Fixed part of a small outrunner motor that drives a drone's propeller. It carries the windings and the rotor's bearings. Datum: the arm's face, z up along the axis.

- Arm: round seat, 26 mm. Four M2 screws on a 19 mm circle reach 3 mm above the face.
- Bearings 3 x 7 x 3 mm, at z 0 to 3 and 11.6 to 14.6. Their outer rings must stay put.
- Stator: bore 9.04 mm, z 6 to 14, bonded. Its coils begin 5.8 mm from the axis and hang to z 4.7.
- The bell turns above z 4, and its magnets run 0.25 mm from the stator.
- Three motor wires go down through a grommet for a 4.5 mm hole in a 3.6 mm wall, 8.3 mm from the axis on the -x side, midway between two screws.
- 5.5 N thrust, 0.1 N m, 11,000 rpm; the coils get hot.
- Needed: 16,000 a year.

An air gap of 0.25 mm decides the process: both bearing seats and the stator's seat must share one axis. The base is therefore turned from 6061-T6 bar. The upper bearing seat is bored in the same chucking as the stator's seat, and the lower one with that seat held in a collet. Aluminium also leads the coils' heat away, and does not creep round the bearings as plastic would.

The flange is 26 mm wide and 3.6 mm thick, as the grommet asks; this gives the M2 threads their 3 mm and stays 0.4 mm under the bell. A 9 mm tube carries the stator, which rests on an 11 mm shoulder at z 6, inside the coils.

The bearing seats are 6.992 mm for a press fit, which does not hold the outer rings by itself. N7 lets the seats measure 6.981 to 6.996 mm, and rings measure 6.992 to 7 mm, so the smallest ring in the widest seat has 0.004 mm of play even when cold; 60 °C warmer, the aluminium outgrows the steel by 7 x 60 x 0.000012 = 0.005 mm, and that ring is loose by 0.009 mm and can turn. Both outer rings are therefore also bonded with retaining compound, which fills that play and keeps them from turning; it goes on the seat in a thin film that stays out of the bearing. Between them the bore narrows to 6 mm, so each outer ring has a shoulder to stop on. The rim has a groove 1 mm wide and 0.4 mm deep.

The part in build123d (millimetres):

```python
"""Motor base."""

import math
from build123d import *

LEAD_IN = 0.3
MOTOR_D = 26
BASE_H = 3.6
MOTOR_PCD = 19
BASE_SHOULDER, BASE_TUBE_D, BASE_TOP, LEAD_HOLE = 6, 9, 14.6, 4.5
GROOVE_W, GROOVE_DEPTH = 0.5, 0.4
BEARING_D = 7
BEARING_W = 3
BEARING_LOW = 0
CUT = Mode.SUBTRACT


def tan(degrees):
    return math.tan(math.radians(degrees))


def sin(degrees):
    return math.sin(math.radians(degrees))


def cos(degrees):
    return math.cos(math.radians(degrees))


def post(d, z0, z1, at=(0, 0), draft=0.0):
    """A round post or hole of diameter d at z0, narrowing toward z1 by the draft."""
    plane, high = Plane((*at, z0), x_dir=(1, 0, 0), z_dir=(0, 0, z1 - z0)), abs(z1 - z0)
    return Solid.make_cone(d / 2, d / 2 - high * tan(draft), high, plane) if draft else Solid.make_cylinder(d / 2, high, plane)


MOTOR_SCREWS = [(MOTOR_PCD / 2 * cos(a), MOTOR_PCD / 2 * sin(a)) for a in (45, -45, 135, -135)]
BASE_GROOVE, BASE_GROOVE_W, BEARING_SEAT_D = 1.4, 2 * GROOVE_W, BEARING_D - 0.008  # N7; the outer rings are also bonded with retaining compound
UPPER_BEARING = BASE_TOP - BEARING_W
LEAD_AT = (-8.3, 0)

r, seat, tube, waist = MOTOR_D / 2, BEARING_SEAT_D / 2, BASE_TUBE_D / 2, 3
with BuildPart() as part:
    with BuildSketch(Plane.XZ):
        Polygon((seat, LEAD_IN), (seat + LEAD_IN, 0), (r, 0), (r, BASE_GROOVE), (r - GROOVE_DEPTH, BASE_GROOVE), (r - GROOVE_DEPTH, BASE_GROOVE + BASE_GROOVE_W), (r, BASE_GROOVE + BASE_GROOVE_W),
                (r, BASE_H), (tube + 1, BASE_H), (tube + 1, BASE_SHOULDER), (tube, BASE_SHOULDER), (tube, BASE_TOP - 0.3), (tube - 0.3, BASE_TOP), (seat + LEAD_IN, BASE_TOP), (seat, BASE_TOP - LEAD_IN),
                (seat, UPPER_BEARING), (waist, UPPER_BEARING), (waist, BEARING_LOW + BEARING_W), (seat, BEARING_LOW + BEARING_W), align=None)
    revolve(axis=Axis.Z)
    add([post(2, 0, BASE_H, p) for p in MOTOR_SCREWS] + [post(LEAD_HOLE, 0, BASE_H, LEAD_AT)], mode=CUT)  # M2

result = part.part
```
